- First bone of a prosthetic finger, from knuckle to middle joint. Datum: knuckle axis; z toward the middle joint, x toward the finger's back.
- Knuckle: a fixed 3 mm cross pin in a tongue 8.8 mm wide. Travel 0 to 70° toward the palm.
- Drive: two links, 8.5 mm over their outer faces, pull a 2 mm cross pin at x −6.7, z 4.4.
- Middle joint at z 32: a 3 mm pivot with 9 mm heads, 1.5 mm thick, and a hub 8.8 mm wide. The next bone needs a stop behind its hub when open.
- A 1.5 mm link crosses the middle plane, with the finger open from (6, 6) to (−6.3, 36.9). Its fixed end sits in a horn of the knuckle's tongue, 8.8 mm wide and rounded to 2.5 mm about (6, 6).
- Open stop: a fixed foot with its top at z −3.8, from x 4.4 back.
- Room: a palm slot 15.2 mm wide.
- Load: 62.5 N at the middle joint, toward opening. Sweat.
- 1,200 a year.

Links have to pass through the bone's middle, so it becomes two cheeks joined by a web at the back. It is milled from 6061, which doesn't crack round pressed pins in sweat, and anodised.

At 14 mm wide with a 9 mm channel, each cheek is 2.5 mm thick and the tongues have 0.1 mm on each side. The channel is open toward the palm, and the web starts at x 4.7, behind the links. It runs from z 12.6 to 32, where its end stops the next bone.

At the hollow near z 7.6 the cheeks are about 10.4 mm deep. The load gives 1.5 N m there, or 17 MPa, so stiffness and pin seats set the thickness.

The knuckle holes are 4.5 mm, for flanged bronze bushes. The drive pin is pressed into both cheeks. The pivot's heads sink 1.1 mm into the sides. A small spur on each cheek lands on the fixed foot when the finger is open. The back edges have a radius of 3 mm. A shallow seat on the palm side takes a grip pad.

The model, in CadQuery:

```python
"""Base segment."""

import math
import cadquery as cq

BASE_L = 32  # knuckle to middle joint
PIN_D = 2
AXLE_D = 3
PIN_LEAD_IN = 0.2
FINGER_W = 14
CHEEK_GAP = 9
KNUCKLE_R, JOINT_R, LOBE_R = 3.8, 5.7, 2.6
NOTCH, BACK_CORNER = (4.9, 7.6, -3.4), (7, 12.4, 0.7)  # the cheeks' notch, in which the horn shows
BACK_ROUND, FRONT_ROUND = 3, 1
WEB_X, WEB_Z, WEB_CORNERS = 4.7, (12.6, BASE_L), (2.1, 1.6)
SPUR = (6.5, 1 - KNUCKLE_R, 1)
WEB_BACK = (4.4, BASE_L, 2)
PAD_X = -6.7
PAD_Z = (12.2, 18.6)
PAD_W = 11
CAP_D = 9
CAP_SUNK = 1.1
CRANK, CRANK_START = 8, 57  # drive pin from the knuckle, and its angle in the open hand
BUSH_D = 4.5
BUSH_L = 2.4
BUSH_FLANGE = (5.6, 0.5)
Y = cq.Vector(0, 1, 0)
SIDE = "XZ"  # sketches of side profiles: x across, z up
FAR = 300  # through everything


def sin(degrees):
    return math.sin(math.radians(degrees))


def cos(degrees):
    return math.cos(math.radians(degrees))


def leaning(length, angle):
    """The x, z that lies at this length from the origin, leaning from +z toward the palm."""
    return -length * sin(angle), length * cos(angle)


def outward(a, b):
    """The angle of the outward normal of the straight edge that runs anticlockwise from circle a to circle b."""
    dx, dy = b[0] - a[0], b[1] - a[1]
    return math.degrees(math.atan2(dy, dx) - math.acos((a[2] - b[2]) / math.hypot(dx, dy)))


def belt(plane, *rounds):
    """A line drawn tight, anticlockwise, round circles (x, y, r). Negative r: a hollow."""
    normals = [outward(a, b) for a, b in zip(rounds, rounds[1:] + rounds[:1])]
    line = cq.Workplane(plane)
    for i, (x, y, r) in enumerate(rounds):
        before, normal = normals[i - 1], normals[i]
        sweep = (normal - before) % 360 - 360 * (r < 0)
        start, middle, end = [(x + r * cos(t), y + r * sin(t)) for t in (before, before + sweep / 2, normal)]
        line = line.lineTo(*start) if i else line.moveTo(*start)
        line = line.threePointArc(middle, end)
    return line.close()


def panel(x0, x1, y0, y1, r):
    """A rectangle between two corners, with rounded corners."""
    middle = ((x0 + x1) / 2, (y0 + y1) / 2)
    return cq.Sketch().push([middle]).rect(x1 - x0, y1 - y0).reset().vertices().fillet(r)


def recess(x, z, side, seat, d, depth):
    """A round recess from its seat outward, on one side."""
    return cq.Workplane(SIDE, origin=(x, side * seat, z)).circle(d / 2).extrude(-side * depth)


def pin_hole(at, d, half):
    """A hole across a piece that reaches half to either side, with a lead-in at each end."""
    r, wide = d / 2, d / 2 + PIN_LEAD_IN
    return (
        cq.Workplane("XY", origin=(at[0], 0, at[1]))
        .polyline([(0, -half), (wide, -half), (r, PIN_LEAD_IN - half), (r, half - PIN_LEAD_IN), (wide, half), (0, half)])
        .close()
        .revolve(360, (0, 0, 0), (0, 1, 0))
    )


DRIVE_PIN = leaning(CRANK, CRANK_START)


def tangent(a, b):
    """The outward normal of the straight edge that runs anticlockwise from circle a to circle b, and a point of that edge."""
    turn = outward(a, b)
    normal = cq.Vector(cos(turn), 0, sin(turn))
    return normal, cq.Vector(a[0], 0, a[1]) + normal * a[2]


BASE_OUTLINE = [(0, 0, KNUCKLE_R), SPUR, NOTCH, BACK_CORNER, WEB_BACK, (0, BASE_L, JOINT_R), (*DRIVE_PIN, LOBE_R)]
BASE_EDGES = [(*tangent(BACK_CORNER, WEB_BACK), BACK_ROUND), (*tangent(*BASE_OUTLINE[-2:]), FRONT_ROUND)]
BUSH_SEAT_Y = CHEEK_GAP / 2 + BUSH_L - BUSH_FLANGE[1]
BASE_HOLES = [((0, 0), BUSH_D, BUSH_SEAT_Y), (DRIVE_PIN, PIN_D, FINGER_W / 2), ((0, BASE_L), AXLE_D, FINGER_W / 2 - CAP_SUNK)]

segment = belt(SIDE, *BASE_OUTLINE).extrude(FINGER_W / 2, both=True)

for normal, point, radius in BASE_EDGES:  # rounded back and front
    plane = cq.Plane(origin=point, xDir=normal, normal=normal.cross(Y))
    rounded = (
        cq.Workplane(plane)
        .placeSketch(panel(-FINGER_W * 3, 0, -FINGER_W / 2, FINGER_W / 2, radius))
        .extrude(2 * BASE_L, both=True)
    )
    waste = cq.Workplane(plane).rect(2 * radius, FINGER_W + 2).extrude(2 * BASE_L, both=True).cut(rounded)
    segment = segment.cut(waste)

# channel for the links
channel = cq.Workplane("XY").box(FAR, CHEEK_GAP, 2 * FAR, centered=(False, True, True)).translate((WEB_X - FAR, 0, 0))
segment = segment.cut(channel)

for span, r in zip(((-BASE_L, WEB_Z[0]), (WEB_Z[1], 2 * BASE_L)), WEB_CORNERS):
    web_end = panel(-CHEEK_GAP / 2, CHEEK_GAP / 2, *span, r)
    segment = segment.cut(cq.Workplane("YZ").placeSketch(web_end).extrude(FINGER_W))

pad_seat = panel(-PAD_W / 2, PAD_W / 2, *PAD_Z, 2.1)
segment = segment.cut(cq.Workplane("YZ", origin=(PAD_X, 0, 0)).placeSketch(pad_seat).extrude(-FINGER_W))

for side in (-1, 1):  # recesses for the bushes' flanges and the pivot's heads
    segment = segment.cut(recess(0, 0, side, BUSH_SEAT_Y, BUSH_FLANGE[0] + 0.4, FINGER_W))
    segment = segment.cut(recess(0, BASE_L, side, FINGER_W / 2 - CAP_SUNK, CAP_D + 0.1, 2 * CAP_SUNK))

for at, d, half in BASE_HOLES:
    segment = segment.cut(pin_hole(at, d, half))

result = segment
```
